- Turns the steering spindle of one rover wheel by a toothed belt, and passes on the clamping force that preloads the spindle's bearings.
- Datum: top of the upper bearing's inner ring, z up.
- Spindle: 20 mm with two flats 18 apart, ending at z = 10.
- Bearing block: an opening of 33 mm round the spindle up to z = 2, then a flat top 42 mm across.
- Clamping cap: screws into the spindle; its head is 23 mm across with its underside at z = 12.1, and its 36 mm flange lies at z = 13.7 and guides the belt's upper edge.
- Belt: round-tooth, 5 mm pitch, 9 mm wide, from a 16-tooth pulley that turns 1.25 times as fast.
- Torque 4.9 N m at stall, in both directions; no free play in the steering.
- Eight a year.

The ratio asks for 20 teeth. Teeth and a bore with two flats are both out of round, so the piece is milled from 6061.

A 25 mm hub, 3 mm high, passes through the block's opening and stands on the inner ring. That puts the 36 mm belt flange 1 mm above the block. The teeth are 9.6 mm high, and the cap's head sinks 1.5 mm into the top to clamp the stack.

At stall the flats see roughly 80 MPa at their edges, which 6061 bears easily. The bore has 0.1 mm of play over them so that it slides on, and an M3 set screw against one flat takes that play out. The screw sits in a tooth groove: the wall there is 4.1 mm, so a 4 mm screw disappears below the belt. The corners of the bore are drilled out at 2 mm, since a cutter can't leave them sharp.

CAD program (FreeCAD, mm):

```python
"""Spindle pulley."""

import math
import FreeCAD as App
import Part
from FreeCAD import Vector

LEAD = 0.5  # lead-in of bores and shaft ends
BLOCK_LIP = 2
BELT_PITCH = 5
BELT_W = 9
BELT_LAND = 0.572
SPINDLE_TEETH = 20
GROOVE_R, GROOVE_DEEP, GROOVE_TIP_R = 1.7, 2.15, 0.5
PULLEY_HUB_D, PULLEY_HUB_H, PULLEY_FLANGE_D, PULLEY_FLANGE_T, TEETH_H = 25, BLOCK_LIP + 1, 36, 1, BELT_W + 0.6
PULLEY_H = PULLEY_HUB_H + PULLEY_FLANGE_T + TEETH_H
PULLEY_PLAY, PULLEY_RELIEF_D = 0.1, 2  # over the spindle's flats; the corners of the bore are drilled out
SET_SCREW_Z = 7
SPINDLE_D = 20
SPINDLE_FLATS = 18
COLLAR_D = 23
COLLAR_SINK = 1.5
Y = Vector(0, 1, 0)
Z = Vector(0, 0, 1)


def grid(w, l, at=(0, 0)):
    return [(at[0] + i * w / 2, at[1] + j * l / 2) for i in (1, -1) for j in (1, -1)]


def polar(r, angle):
    return Vector(r * math.cos(angle), r * math.sin(angle), 0)


def pitch_radius(teeth):
    return teeth * BELT_PITCH / (2 * math.pi)


def pulley_outline(teeth):
    """HTD 5M teeth, with a groove on the x axis."""
    tip = pitch_radius(teeth) - BELT_LAND
    groove = tip - GROOVE_DEEP + GROOVE_R
    # centre of the rounding between groove and crest
    r = tip - GROOVE_TIP_R
    reach = GROOVE_R + GROOVE_TIP_R
    angle = math.acos((r**2 + groove**2 - reach**2) / (2 * r * groove))
    centre = polar(r, angle)
    inward = (Vector(groove, 0, 0) - centre).normalize()
    middle = (inward + polar(1, angle)).normalize()

    low = centre + inward * GROOVE_TIP_R
    mid = centre + middle * GROOVE_TIP_R
    high = polar(tip, angle)
    low2, mid2, high2 = [Vector(p.x, -p.y, 0) for p in (low, mid, high)]
    step = 2 * math.pi / teeth
    tooth = [
        Part.Arc(high2, mid2, low2).toShape(),
        Part.Arc(low2, Vector(groove - GROOVE_R, 0, 0), low).toShape(),
        Part.Arc(low, mid, high).toShape(),
        Part.Arc(high, polar(tip, step / 2), polar(tip, step - angle)).toShape(),
    ]
    edges = [e.rotated(Vector(), Z, i * 360 / teeth) for i in range(teeth) for e in tooth]
    return Part.Face(Part.Wire(edges))


PULLEY_BORE, PULLEY_FLATS = SPINDLE_D + PULLEY_PLAY / 2, SPINDLE_FLATS + PULLEY_PLAY
PULLEY_CORNERS = grid(math.sqrt(PULLEY_BORE**2 - PULLEY_FLATS**2), PULLEY_FLATS)


def double_d(d, flats):
    x, y = math.sqrt(d**2 - flats**2) / 2, flats / 2
    a, b, c, e = Vector(x, -y, 0), Vector(x, y, 0), Vector(-x, y, 0), Vector(-x, -y, 0)
    return Part.Face(Part.Wire([
        Part.Arc(a, Vector(d / 2, 0, 0), b).toShape(),
        Part.LineSegment(b, c).toShape(),
        Part.Arc(c, Vector(-d / 2, 0, 0), e).toShape(),
        Part.LineSegment(e, a).toShape(),
    ]))


hub = Part.makeCylinder(PULLEY_HUB_D / 2, PULLEY_HUB_H)
flange = Part.makeCylinder(PULLEY_FLANGE_D / 2, PULLEY_FLANGE_T, Vector(0, 0, PULLEY_HUB_H))
teeth = pulley_outline(SPINDLE_TEETH).extrude(Vector(0, 0, TEETH_H))
teeth.translate(Vector(0, 0, PULLEY_H - TEETH_H))
pulley = hub.fuse(flange).fuse(teeth).removeSplitter()

pulley = pulley.cut(double_d(PULLEY_BORE, PULLEY_FLATS).extrude(Vector(0, 0, PULLEY_H)))
pulley = pulley.cut(Part.makeCylinder((COLLAR_D + 0.2) / 2, COLLAR_SINK, Vector(0, 0, PULLEY_H - COLLAR_SINK)))
for x, y in PULLEY_CORNERS:
    relief = Part.makeCylinder(PULLEY_RELIEF_D / 2, PULLEY_H, Vector(x, y, 0))
    # the seam faces the open bore
    pulley = pulley.cut(relief.rotated(Vector(x, y, 0), Z, math.degrees(math.atan2(-y, -x))))

lead_in = Part.makeCone(PULLEY_BORE / 2 + LEAD, PULLEY_FLATS / 2, (PULLEY_BORE - PULLEY_FLATS) / 2 + LEAD)
# the seam falls in a drilled corner
x, y = PULLEY_CORNERS[0]
pulley = pulley.cut(lead_in.rotated(Vector(), Z, math.degrees(math.atan2(y, x))))

set_screw = Part.makeCylinder(3 / 2, PULLEY_FLANGE_D / 2, Vector(0, PULLEY_FLANGE_D / 2, SET_SCREW_Z), -Y)
pulley = pulley.cut(set_screw)

result = pulley.removeSplitter()
Part.show(result)
```
